- Rear bearing plate of a dial indicator's gear train. Positions in mm from the dial's axis, seen from the front.
- Four ruby jewels, 2 mm × 0.8 thick, flush with the front face: (0, 0), (-0.233, -5.695), (6.943, 1.224), (-6.425, 2.858).
- A 4.14 mm pinion passes through at (-7, -3.717).
- Three pillars carry it from the front at (7, -8.5), (-3.5, 9.4) and (4.5, 9.4): 4 mm shoulders, spigots 2.47 mm × 0.9 long, M1.6 screws from behind.
- Two pillars stand on its rear at (-6.8, -8.4) and (-2.4, -9.8), with 2.03 mm press seats 1 mm long.
- It turns with the movement in a 28 mm bore while the gears are being set.
- Room: a gear runs 0.3 mm in front of the front face; a spindle passes 1.45 mm behind it.
- Forces of a few newtons; 20,000 a year.

The gears mesh only as well as these holes are placed, so the blank is stamped from brass C260 and the seats are reamed afterwards.

- **Outline:** a plain 27.2 mm disc. It keeps 0.4 mm to the bore at every angle, which a part that turns there needs.
- **Thickness:** 1 mm. It takes the whole jewel and the whole press seat, and leaves 0.45 mm to the spindle. It is also 0.1 mm more than the spigots' length, so the screws clamp the bridge against the shoulders and not against the spigots.
- **Holes:** 1.98 mm for the jewels, a 0.02 mm press; 2 mm for the rear pillars, a 0.03 mm press; 2.5 mm for the spigots, which slide in; and 4.5 mm round the pinion, 0.18 mm clear of its teeth.

The narrowest web, between a spigot hole and the edge, is 1.3 mm.

CAD program (CadQuery, mm):

```python
"""Train bridge."""

from math import acos, atan2, cos, degrees, hypot, radians, sin
import cadquery as cq


def polar(r, angle, centre=(0, 0)):
    return centre[0] + r * cos(radians(angle)), centre[1] + r * sin(radians(angle))


SEAT, JEWEL_SEAT = 2, 1.98  # reamed seats of wheels, pillars and stud, and of the jewels
BUSH_BORE = 4.5
SPINDLE_D = BUSH_BORE - 0.006  # H6/g5 in the bushes, which are reamed in line once they are in the case
MODULE = 0.3
SHIFT = 0.4
RACK_PINION_TEETH, PINION_TEETH, COUNTER_TEETH = 11, 10, 19
LARGE_TEETH = 37
MIDDLE_TEETH = 28
SMALL_TEETH = 25
RACK_Y = MODULE - SPINDLE_D / 2
FIRST_STAGE, SECOND_STAGE = (MODULE * (teeth + PINION_TEETH) / 2 for teeth in (LARGE_TEETH, MIDDLE_TEETH))
CENTRE, DRIVE = (0, 0), (-7, RACK_Y - MODULE * (RACK_PINION_TEETH / 2 + SHIFT))
DRIVE_R, DRIVE_ANGLE = hypot(*DRIVE), degrees(atan2(DRIVE[1], DRIVE[0]))
MIDDLE = polar(SECOND_STAGE, DRIVE_ANGLE + degrees(acos((DRIVE_R**2 + SECOND_STAGE**2 - FIRST_STAGE**2) / (2 * DRIVE_R * SECOND_STAGE))))
TAKE_UP = polar(FIRST_STAGE, 10)
COUNTER = polar(MODULE * (SMALL_TEETH + COUNTER_TEETH) / 2, 85, DRIVE)
BRIDGE_D = 27.2
BRIDGE_T = 1
PINION_HOLE = 4.5
SPIGOT_D = 2.5
PILLARS, LONG_PILLARS = [(7, -8.5), (-3.5, 9.4), (4.5, 9.4)], [(-6.8, -8.4), (-2.4, -9.8)]
BRIDGE_JEWELS = [CENTRE, MIDDLE, TAKE_UP, COUNTER]
BRIDGE_SEATS = [(JEWEL_SEAT, BRIDGE_JEWELS), (SEAT, LONG_PILLARS), (SPIGOT_D, PILLARS)]


bridge = cq.Workplane("XY").circle(BRIDGE_D / 2).extrude(BRIDGE_T)
for d, places in [*BRIDGE_SEATS, (PINION_HOLE, [DRIVE])]:
    bridge = bridge.faces(">Z").workplane(origin=(0, 0, 0)).pushPoints(places).hole(d)

result = bridge
```
